- Side plate of a walking robot's thigh, on the side toward the other leg. It links the hip drive to the knee drive, 232 mm below.
- Each drive's output has a 20 mm pilot, six M5 threads on a 39 mm circle and three 6 mm torque pins on a 34 mm circle, which stand 5.5 mm out, each midway between two of the threads. One pin points up and back at 45° at the hip, and straight down at the knee.
- Either drive may give 120 N m, all of it through this plate.
- A front brace and a rear tie, both 4 mm thick, lie across the plate's edges, with outer faces 50 mm from the hip–knee line. M3 screws hold the brace 61 and 152 mm below the hip, and the tie 52 and 70 mm below.
- Covers: six M2.5 screws on a 99 mm circle at the hip, eight M4 on 86 mm at the knee.
- Left and right legs should share it. 80 a year.

All 120 N m enters at the pins: 120 / (3 × 0.017) = 2.35 kN each. A 6 mm plate takes the pins' full 5.5 mm, and 7075-T6 bears the 85 MPa on 6 × 4.6 mm easily.

Between the joints the plate works as a truss, with two triangular windows and a diagonal. Near the lower brace screw the front and rear rails lie about 68 mm apart, so each carries 120 / 0.068 = 1.8 kN. The front rail is 9 × 6 mm, and about 34 mm² of it remains beside the M3 thread: just over 50 MPa.

The edges stand at 46 mm, so the 4 mm brace and tie finish at 50. Eight 14 mm holes at each end lighten the discs under the covers.

Pilot and pin holes have a lead-in on both faces, and the output screws have plain clearance holes. The pin holes are 6.05 mm, and retaining compound fills their play, so that the three pins share the load. Either face can meet the drive, so one plate serves both legs.

It is milled, drilled in a jig at the edges, and painted with the fits masked. The windows get a 0.3 mm chamfer for bare hands.

The part in build123d (millimetres):

```python
"""Inner thigh plate."""

import math
from build123d import *

THIGH = 232
GAP = 0.5  # between links that turn on each other
LEAD_IN = 0.4
EDGE = 1  # chamfer where no other size is given; this plate's outline has 0.6
BURR = 0.3  # chamfer on the windows, pockets and rims that a hand meets
PITCH = {2: 0.4, 2.5: 0.45, 3: 0.5, 4: 0.7, 5: 0.8, 6: 1}
CLEAR = {2: 2.4, 2.5: 2.9, 3: 3.4, 4: 4.5, 5: 5.5, 6: 6.6}
FORK = 58  # length of a drive
LARGE_SEAT = 5  # plate that the drive is screwed to
LARGE_OUT = LARGE_SEAT + GAP
LARGE_OUTPUT = 39
LARGE_PILOT = 20
LARGE_PINS = (34, 6)  # circle and size of the drive's three torque pins
LARGE_PIN_SEAT = 6.05
HIP_R = 54
KNEE_R = 57.5
THIGH_T = 6
THIGH_IN = FORK / 2 + LARGE_OUT
THIGH_FRONT = 50
BRACE_T = 4
THIGH_BRACE, THIGH_TIE = (55, 158), (46, 76)  # from and to, under the hip
THIGH_BACK = 50
CAP_RING_SCREWS = 99
KNEE_DISC_SCREWS = 86
UNDER = (Align.CENTER, Align.CENTER, Align.MAX)
CUT = Mode.SUBTRACT
X, Y, Z = Vector(1, 0, 0), Vector(0, 1, 0), Vector(0, 0, 1)


def spot(origin, z=Z, x=None):
    """A place: z points out of the face."""
    return Location(Plane(origin, x_dir=x or (X if abs(Vector(z).X) < 0.9 else Y), z_dir=z))


def circle(d, count, z=0.0, start=0.0, down=False, at=Location()):
    """Places on a bolt circle."""
    return [at * Rot(0, 0, start + 360 * k / count) * spot((d / 2, 0, z), -Z if down else Z) for k in range(count)]


def face_of(corners):
    """A polygon. A third number rounds its corner, or chamfers it if negative."""
    points, runs = [Vector(c[0], c[1]) for c in corners], []
    for k, c in enumerate(corners):
        p, size = points[k], c[2] if len(c) > 2 else 0
        back, on = (points[k - 1] - p).normalized(), (points[(k + 1) % len(points)] - p).normalized()
        half = math.radians(back.get_angle(on)) / 2
        reach = size / math.tan(half) if size > 0 else -size
        crown = p + (back + on).normalized() * (size / math.sin(half) - size) if size > 0 else None
        runs.append((p + back * reach, crown, p + on * reach))
    edges = []
    for (a, crown, b), after in zip(runs, runs[1:] + runs[:1]):
        if (a - b).length > 1e-6:
            edges.append(Edge.make_line(a, b) if crown is None else Edge.make_three_point_arc(a, crown, b))
        if (b - after[0]).length > 1e-6:
            edges.append(Edge.make_line(b, after[0]))
    face = Face(Wire(edges))
    return face if face.normal_at().Z > 0 else -face


class Outline(BaseSketchObject):
    """A sketch from its corners."""

    def __init__(self, *corners, mode=Mode.ADD):
        super().__init__(face_of(corners), mode=mode)


class Turned(BasePartObject):
    """A body of revolution about z, from its corners (radius, z)."""

    def __init__(self, *corners, mode=Mode.ADD):
        super().__init__(Solid.revolve(Plane.XZ * face_of(corners), 360, Axis.Z), mode=mode)


def both(half):
    return -half, half


def hollow_corners(sketch, radius):
    """Rounds every inside corner of a sketch's outline."""
    face, found = sketch.sketch_local.faces()[0], []
    for v in face.outer_wire().vertices():
        if sum(face.is_inside(Vector(v) + Vector(0.2, 0).rotate(Axis.Z, a)) for a in range(5, 360, 15)) > 13:
            found.append(v)
    fillet(found, radius)


def break_edge(part, way, size=EDGE):
    """Chamfers the outline of the face that lies furthest that way."""
    chamfer([e for f in part.faces().filter_by(Axis((0, 0, 0), way)).group_by(Axis((0, 0, 0), way))[-1] for e in f.outer_wire().edges()], size)


def break_mouths(part, *planes):
    """Chamfers the windows and pockets that open in these planes."""
    for plane in planes:
        faces = [f for f in part.faces().filter_by(plane) if plane.contains(f.center())]
        mouths = [wire for f in faces for wire in f.inner_wires() if len(wire.edges()) > 1 and not part.solid().is_inside(wire @ 0 + f.normal_at() * BURR)]
        chamfer([e for wire in mouths for e in wire.edges()], BURR)


def drill(places, d, depth):
    with Locations(*places):
        Cylinder(d / 2, depth, align=UNDER, mode=CUT)


def ream(places, d, depth):
    """A fitting hole with its lead-in."""
    with Locations(*places):
        Turned((0, 0), (d / 2 + LEAD_IN, 0), (d / 2, -LEAD_IN), (d / 2, -depth), (0, -depth), mode=CUT)


def through_seat(middle, d, t):
    """A fitting bore with a lead-in at both ends."""
    ream([middle * Pos(0, 0, t / 2), middle * spot((0, 0, -t / 2), -Z)], d, t)


def tap(places, d, depth):
    """A blind thread, with the drill's run-out under it."""
    core, end = (d - PITCH[d]) / 2, depth + 1.6 * PITCH[d]
    with Locations(*places):
        Turned((0, 0), (d / 2, 0), (d / 2, -depth), (core, -depth), (core, -end), (0, -end - core * math.tan(math.radians(20))), mode=CUT)


def tap_through(places, d, depth):
    drill(places, d, depth)


def large_output_screws(at, t):
    """Class 10.9, tightened to 7 N m."""
    return circle(LARGE_OUTPUT, 6, LARGE_OUT + t, 30, at=at)


def large_drive_pins(at, z=LARGE_OUT, down=True):
    return circle(LARGE_PINS[0], 3, z, down=down, at=at)


HIP_DRIVE = spot((-FORK / 2, 0, 0), -X, Y + Z)  # at hip and knee the output is on the inner side
KNEE_DRIVE = spot((-FORK / 2, 0, 0), -X, -Z)


def thigh_plate():
    """A side truss, about its middle plane; turned over, it serves the other leg."""
    rebate, back = BRACE_T - THIGH_FRONT, THIGH_BACK - BRACE_T
    with BuildPart() as plate:
        with BuildSketch(Plane.YZ) as plan:
            Circle(HIP_R)
            with Locations((0, -THIGH)):
                Circle(KNEE_R)
            Outline((rebate, 0), (rebate, -THIGH), (18, -THIGH), (back, -THIGH_TIE[1] - 6, 40), (back, 0))
            hollow_corners(plan, 6.5)
        extrude(amount=THIGH_T / 2, both=True)
        break_edge(plate, X, 0.6)
        break_edge(plate, -X, 0.6)
        with BuildSketch(Plane.YZ):
            Outline((-27, -62, 4.5), (39, -62, 4.5), (17, -166, 3.5))
            Outline((-37, -58, 3.5), (8, -166, 4.5), (-37, -166, 4.5))
        extrude(amount=THIGH_T, both=True, mode=CUT)
        break_mouths(plate, *[Plane.YZ.offset(x) for x in both(THIGH_T / 2)])
        for span, y, way in ((THIGH_BRACE, -rebate, -1), (THIGH_TIE, back, 1)):
            tap([spot((0, way * y, -z), Y * way) for z in (span[0] + 6, span[1] - 6)], 3, 6)
        tap_through(circle(CAP_RING_SCREWS, 6, 0, 30, at=spot((THIGH_T / 2, 0, 0), X)), 2.5, THIGH_T)
    return plate.part


THIGH_SEATS = {z: Pos(THIGH_IN + THIGH_T / 2, 0, z) * drive for z, drive in ((0, HIP_DRIVE), (-THIGH, KNEE_DRIVE))}

with BuildPart() as plate:
    add(thigh_plate())
    for z, seat in THIGH_SEATS.items():
        through_seat(spot((0, 0, z), X), LARGE_PILOT, THIGH_T)
        drill(large_output_screws(seat, THIGH_T), CLEAR[5], THIGH_T)
        for middle in large_drive_pins(seat, LARGE_OUT + THIGH_T / 2):
            through_seat(middle, LARGE_PIN_SEAT, THIGH_T)
        drill(circle(66, 8, 0, 22.5, at=spot((THIGH_T / 2, 0, z), X)), 14, THIGH_T)  # lightened under the caps
    tap_through(circle(KNEE_DISC_SCREWS, 8, at=spot((THIGH_T / 2, 0, -THIGH), X)), 4, THIGH_T)

result = plate.part
```
